This is the body of a servo motor, 111 mm long, between two end shields; 20,000 are needed a year. Measured from its front end, it grips a laminated stator of Ø120.2 from 30 to 84 mm, takes spigots 5 mm long of Ø120 in front and Ø118 at the rear, and receives four M6 screws at each end on Ø132, at 60° and every 90° on, anticlockwise seen from the front, from the side opposite the connector. On the connector side a block is held by M4 screws at 55 and 105 mm, 24.5 either side of the middle; an earth screw sits at 87.5 mm, 9 off the middle towards the M6 screws at 150°, a Ø4 stator guide pin at 60 mm, and a 19 × 6 lead slot at 100.5 mm. The outside stays within a 130 mm square and clear of four Ø16 bolt washers on Ø145, at 45° to its sides. It carries 23 N·m, sheds heat at 100 °C, and must keep the stator round.

The room is the same along the whole length, so I extrude 6063-T6: it needs no draft, conducts heat well and takes fins for nothing. The corners are Ø126, which leaves a 3 mm wall round the stator.

One boring gives Ø120 from the front and Ø118 behind 84 mm; the 1 mm step stops the stack. Hot, the frame slips over the Ø120.2 stator. At 100 °C it loses 0.1 mm of that 0.2 and still grips.

The connector side is a solid pad, because it takes the slot and the blind M4 threads. A solid side is stiff, so the two sides next to it have grooves of only 2.5 mm at most, to balance the squeeze on the stator. The side opposite has grooves up to 9.6 mm deep. Grooves stop short of the M6 threads.

The pad is milled 0.6 mm deep from 48.5 mm to the rear end, which gives the block a flat, bare seat for sealing and earthing.

The outside edges round both cut ends, fins included, and the edge at the step of this seat have a 0.3 mm edge break, because left sharp they can cut a hand.

The part in CadQuery (millimetres):

```python
"""Frame. z = 0 is its front end, which faces the shaft end; the frame runs to -z and its connector side faces -x.

STACK_FRONT, STACK_REAR, PIN_Z, SEAT_FRONT, LEAD_Z and POWER_Z count from the motor's flange face, which lies FLANGE_T in front of that end.
"""

import math
import cadquery as cq

DRAFT = 1.5
LEAD_IN = 0.5
EDGE_BREAK = 0.3  # on the cut edges that a hand meets: round both ends, and at the step of the block's seat
PITCH = {2.5: 0.45, 3: 0.5, 4: 0.7, 5: 0.8, 6: 1.0}
FLANGE = 130
FLANGE_T = 12
TIE_PCD = 132
TIE_M = 6
TIE_ANGLE = 60
TIE_TAP = 17.5
SHEET_T = 0.5
SHEETS = 108
STACK = SHEETS * SHEET_T
STACK_FRONT = -42
STACK_REAR = STACK_FRONT - STACK
STATOR_D = 120
PIN_D = 4
PIN_Z = -72
PIN_FIT = 0.02
FRAME_L, FRAME_ROUND_D, FRAME_REAR_BORE = 111, 126, 118
LOBE_SIDE, FIN_SIDE = 39.5, 35  # how far each flat side runs from its middle
GROOVES, GROOVE_W, GROOVE_PITCH, FIRST_GROOVE, FIN_R = 10, 3.5, 6, -24, 0.6
SHALLOW_GROOVE = 2.5  # at most, on the two sides next to the solid pad: they balance it, so that the shrunk frame keeps the stator round
FLUTE_R, FLUTE_H, FLUTE_PITCH, ROUND_FLUTES, WALL_FLUTES = 0.7, 0.5, 2, 8, 4  # fine ribs in each corner
SEAT_DEPTH, SEAT_FRONT = 0.6, -60.5  # milled flat and left bare, for the block's gasket, its lands and the earth lug
SEAT_X = SEAT_DEPTH - FLANGE / 2
LEAD_Z, LEAD_SLOT = -112.5, (19, 6)
POWER_Z = -103.5
BLOCK_BACK = -19
BLOCK_FRONT = 42
BLOCK_W = 60
BLOCK_INSET = 5.5
BLOCK_M = 4
FOOT_TAP = 7
EARTH_AT = (4, 9)
EARTH_M = 4


def polar(radius, angle):
    return radius * math.cos(math.radians(angle)), radius * math.sin(math.radians(angle))


def circle_of(pcd, count, start=0):
    return [polar(pcd / 2, start + k * 360 / count) for k in range(count)]


def lean(height, angle=DRAFT):
    return height * math.tan(math.radians(angle))


def turned(angle):
    return cq.Location((0, 0, 0), (0, 0, 1), angle)


def revolved(*points):
    """A closed half section through (r, z), revolved about Z."""
    return cq.Workplane("XZ").polyline(points).close().revolve(360, (0, 0, 0), (0, 1, 0))


def copies(part, places):
    return cq.Workplane(obj=cq.Compound.makeCompound([part.val().moved(place) for place in places]))


TIE_HOLES = circle_of(TIE_PCD, 4, TIE_ANGLE)
BLOCK_HOLES = [(x, side * (BLOCK_W / 2 - BLOCK_INSET)) for x in (BLOCK_BACK + BLOCK_INSET, BLOCK_FRONT - BLOCK_INSET) for side in (1, -1)]
SPARE = 1.5  # pitches of drilled hole under a blind thread


def drilled_depth(size, tapped):
    return tapped + SPARE * PITCH[size] + 0.1


def tapped_hole(size, tapped):
    """A tapped hole from z = 0 down, with its countersink, its core hole and the drill's point."""
    r, core, depth = size / 2, (size - PITCH[size]) / 2, drilled_depth(size, tapped)
    return revolved((0, 0), (r + 0.2, 0), (r, -0.2), (r, -tapped), (core, -tapped), (core, -depth), (0, -depth - lean(core, 20)))


STATOR_STOP = STACK_REAR + FLANGE_T
FRAME_BORE_CONTOUR = [(STATOR_D / 2 + LEAD_IN, 0), (STATOR_D / 2, -1), (STATOR_D / 2, STATOR_STOP), (FRAME_REAR_BORE / 2, STATOR_STOP),
                      (FRAME_REAR_BORE / 2, 1 - FRAME_L), (FRAME_REAR_BORE / 2 + LEAD_IN, -FRAME_L)]


def side_plane(x, z):
    """A plane that faces the connector side, with its own x towards the shaft end."""
    return cq.Plane(origin=(x, 0, z), xDir=(0, 0, 1), normal=(-1, 0, 0))


def frame_outline():
    """A round with four flat sides; the corners stay free for the mounting bolts."""
    lobes = [turned(side) * cq.Location((FLANGE / 4, (FIN_SIDE - LOBE_SIDE) / 2, 0)) for side in (0, 90, 180, 270)]
    return (
        cq.Sketch()
        .circle(FRAME_ROUND_D / 2)
        .push(lobes)
        .rect(FLANGE / 2, FIN_SIDE + LOBE_SIDE)
        .reset()
        .clean()
        .vertices()
        .fillet(2)
        .reset()
    )


def frame_profile():
    """The extrusion without its fine ribs: fins on three sides and a flat pad on the fourth."""
    places = []
    for side, floor in ((0, 0), (90, FLANGE / 2 - SHALLOW_GROOVE), (270, FLANGE / 2 - SHALLOW_GROOVE)):
        for k in range(GROOVES):
            across = FIRST_GROOVE + k * GROOVE_PITCH
            root = max(floor, math.sqrt((FRAME_ROUND_D / 2) ** 2 - across**2))
            places.append(turned(side) * cq.Location((root + GROOVE_PITCH, across, 0)))
    groove = cq.Sketch().rect(2 * GROOVE_PITCH, GROOVE_W).vertices().fillet(2 * FIN_R).reset()

    low, high, reach = FLANGE / 2 - 0.01, FLANGE / 2 + 0.01, FIN_SIDE - 2.5
    tips = (
        cq.selectors.BoxSelector((low, -reach, -1), (high, reach, 1))
        + cq.selectors.BoxSelector((-reach, low, -1), (reach, high, 1))
        + cq.selectors.BoxSelector((-reach, -high, -1), (reach, -low, 1))
    )
    return (
        frame_outline()
        .push(places)
        .each(lambda place: groove.moved(place), mode="s")
        .reset()
        .vertices(tips)
        .fillet(FIN_R)
        .reset()
    )


def flute_places():
    """Where the fine ribs stand in the four corners, each turned so that its seam lies inside the wall."""
    sunk, radius = FLUTE_R - FLUTE_H, FRAME_ROUND_D / 2
    middle, step = 45 + math.degrees(math.asin(FIN_SIDE / radius) - math.asin(LOBE_SIDE / radius)) / 2, math.degrees(FLUTE_PITCH / radius)
    corner = [polar(radius - sunk, middle + (k - (ROUND_FLUTES - 1) / 2) * step) for k in range(ROUND_FLUTES)]
    corner += [(FLANGE / 2 - (k + 2) * FLUTE_PITCH, FIN_SIDE - sunk) for k in range(WALL_FLUTES)]
    return [turned(side) * cq.Location((x, y, 0)) * turned(225) for side in (0, 90, 180, 270) for x, y in corner]


def make_flute():
    """One fine rib: a rod, mostly sunk in the wall, with its edge break at both ends."""
    tip = FLUTE_R - EDGE_BREAK
    return revolved((0, 0), (tip, 0), (FLUTE_R, -EDGE_BREAK), (FLUTE_R, EDGE_BREAK - FRAME_L), (tip, -FRAME_L), (0, -FRAME_L))


pad = side_plane(SEAT_X, FLANGE_T)

frame = cq.Workplane("XY").placeSketch(frame_profile()).extrude(-FRAME_L)
frame = frame.faces("|Z").edges().chamfer(EDGE_BREAK)
frame = frame.union(copies(make_flute(), flute_places()))
frame = frame.cut(revolved((0, 0), *FRAME_BORE_CONTOUR, (0, -FRAME_L)))

tie_places = [cq.Location((x, y, 0)) for x, y in TIE_HOLES]
tie_places += [cq.Location((x, y, -FRAME_L), (1, 0, 0), 180) for x, y in TIE_HOLES]
frame = frame.cut(copies(tapped_hole(TIE_M, TIE_TAP), tie_places))

seat = cq.Workplane(pad).moveTo(SEAT_FRONT - FRAME_L / 2, 0).rect(FRAME_L, FLANGE).extrude(SEAT_DEPTH)
frame = frame.cut(seat)

# breaks the edges that this milling leaves: at the step, and at the rear end
breaks = (
    cq.Workplane("XZ")
    .pushPoints([(-FLANGE / 2, SEAT_FRONT + FLANGE_T), (SEAT_X, -FRAME_L)])
    .polygon(4, 2 * EDGE_BREAK)
    .extrude(FLANGE / 2, both=True)
)
frame = frame.cut(breaks)

openings = (
    cq.Workplane(pad)
    .moveTo(LEAD_Z, 0)
    .slot2D(*LEAD_SLOT, 90)
    .moveTo(POWER_Z + EARTH_AT[0], EARTH_AT[1])
    .circle(EARTH_M / 2)
    .moveTo(PIN_Z, 0)
    .circle((PIN_D - PIN_FIT) / 2)
    .extrude(-FLANGE / 4)
)
frame = frame.cut(openings)

block_places = [cq.Location(pad) * cq.Location((POWER_Z + x, y, 0)) for x, y in BLOCK_HOLES]
frame = frame.cut(copies(tapped_hole(BLOCK_M, FOOT_TAP), block_places))

result = frame
```
